A webcam turns from side to side on top of a rover's mast, driven by a micro servo. This piece holds the servo on the mast.

- The mast is a plastic tube, 15.9 mm outside, reamed at the top to 13 mm for a depth of 15 mm.
- The servo's output must lie on the mast's axis and point up.
- Servo body: 22.8 x 12.2 mm, 15.9 mm deep under its ears. The output is 6.1 mm from one end. The ears' screw holes lie 8.6 mm from the output on that side and 19.2 mm on the other, for 2 mm tapping screws.
- Its lead leaves that nearer end, 4 mm above the bottom, and carries a plug that can't be removed.
- The head weighs 0.1 kg, and the servo gives 0.15 N m.
- Two a year.

The lead with its fixed plug decides the shape. A closed pocket would mean threading the plug through a hole, so I leave the sides open, and the servo slides in sideways between two posts.

Each post stands 0.3 mm clear of the body and carries one ear, with a 1.6 mm pilot hole, 7 mm deep, for the tapping screw. The post at the lead's end is cut away below, over a height of 7.4 mm and open to the side the servo comes from, so the lead goes in with it.

A 2 mm floor joins the posts, half a millimetre under the servo. Below it, a 12.7 mm spigot, 14 mm long, is glued into the mast's reamed seat. Floor and posts sit off-centre on the spigot, which brings the output onto the mast's axis.

Powder-printed nylon needs no supports under the cut-away post, and holds tapping screws well.

CAD program (build123d, mm):

```python
"""Mast cap."""

from build123d import *

PILOT = 1.6
LEAD_IN = 0.5
MAST_TOP_Z = 552
MAST_D = 15.9
CAP_SEAT_D = 13
CAP_SPIGOT = 14
SLIDE_FIT = 0.3
SERVO_L = 22.8
SERVO_W = 12.2
SERVO_AXIS = 6.1
SERVO_DOWN = 15.9
SERVO_EARS = (-10.9, 21.5)
SERVO_HOLES = (-8.6, 19.2)
CAP_FLOOR = 2
PAN_Z = MAST_TOP_Z + CAP_FLOOR + 0.5 + SERVO_DOWN
CAMERA_RISE = 11
CARRIER_T = 4


def rod(d, start, end, mode=Mode.ADD):
    axis = Vector(end) - Vector(start)
    with Locations(Plane(start, z_dir=axis)):
        Cylinder(d / 2, axis.length, align=(Align.CENTER, Align.CENTER, Align.MIN), mode=mode)


def bore(d, start, end):
    rod(d, start, end, Mode.SUBTRACT)


def block(x0, x1, y0, y1, z0, z1, mode=Mode.ADD):
    with Locations(((x0 + x1) / 2, (y0 + y1) / 2, (z0 + z1) / 2)):
        Box(abs(x1 - x0), abs(y1 - y0), abs(z1 - z0), mode=mode)


def servo_posts(z0):
    """Posts for a servo whose ears lie on z = 0, with its output on the z axis."""
    for (x0, x1), x in zip(((SERVO_EARS[0] - 0.6, -SERVO_AXIS - 0.3), (SERVO_L - SERVO_AXIS + 0.3, SERVO_EARS[1] + 0.6)), SERVO_HOLES):
        block(x0, x1, -CAMERA_RISE + CARRIER_T, SERVO_W / 2, z0, 0)
        bore(PILOT, (x, 0, -7), (x, 0, 0))


floor = MAST_TOP_Z - PAN_Z
with BuildPart() as part:
    rod(CAP_SEAT_D - SLIDE_FIT, (0, 0, floor - CAP_SPIGOT), (0, 0, floor))
    chamfer(part.edges().sort_by(Axis.Z)[0], LEAD_IN)
    block(SERVO_EARS[0] - 0.6, SERVO_EARS[1] + 0.6, -MAST_D / 2, MAST_D / 2, floor, floor + CAP_FLOOR)
    servo_posts(floor + CAP_FLOOR)
    block(SERVO_EARS[0] - 1, -SERVO_AXIS, -2.5, MAST_D, floor + CAP_FLOOR, -9, Mode.SUBTRACT)  # open slot: the servo slides in from +y with its lead on

result = part.part
```
